Two thin plastic tubes stick out behind a small camera drone, each with a radio aerial inside. Their open ends are hard and 3 mm across, at a height where hands reach in. Design what closes them and makes them blunt.

From the tube's free end: 3 mm outside, 2 mm bore, with 34 mm exposed before it enters its holder. Leave at least the last 10 mm next to the holder free, so that fingers can pull the tube. The two tubes run parallel, 18.4 mm apart.

It must stay on in flight and under vibration, yet come off by hand when an aerial is changed. No tool, no glue. It must not screen the aerial. 1,600 a year, and every tenth of a gram counts at the tail.

A soft sleeve that stretches over the tube needs neither glue nor a catch. I mould it in TPE, which grips, feels blunt and lets radio waves through.

The bore is 2.75 mm on a 3 mm tube, so the cap is stretched by 0.25 mm. It is 13.3 mm deep; that length gives the light grip enough area to hold, and it leaves 20.7 mm of tube free for the fingers. A short cone opens the mouth to 3.3 mm so that the cap finds the tube's end.

Outside it is 4.5 mm across, a wall of nearly 0.9 mm. The closed end is 1.2 mm thick, and a 2 mm radius makes it almost a dome, so nothing sharp meets a hand. Overall length is 14.5 mm.

The shape is round with one open end. The mould is a plain cavity with a core pin, and the soft cap is stripped off the pin.

CAD program (CadQuery, mm):

```python
"""Tube cap. The origin is the middle of its open mouth and z runs to the closed end; the tube's free end sits at z = 13.3."""

import cadquery as cq

LEAD_IN = 0.3
TUBE_D = 3
CAP_D, CAP_L, CAP_END, CAP_TIP_R = 4.5, 14.5, 1.2, 2
CAP_GRIP = 0.25  # by which the soft cap's bore is under the tube

cap = (
    cq.Workplane("XY")
    .circle(CAP_D / 2)
    .extrude(CAP_L)
    .faces(">Z")
    .edges()
    .fillet(CAP_TIP_R)
    .faces("<Z")
    .workplane()
    .cskHole(TUBE_D - CAP_GRIP, TUBE_D + LEAD_IN, 60, depth=CAP_L - CAP_END)
)

result = cap
```
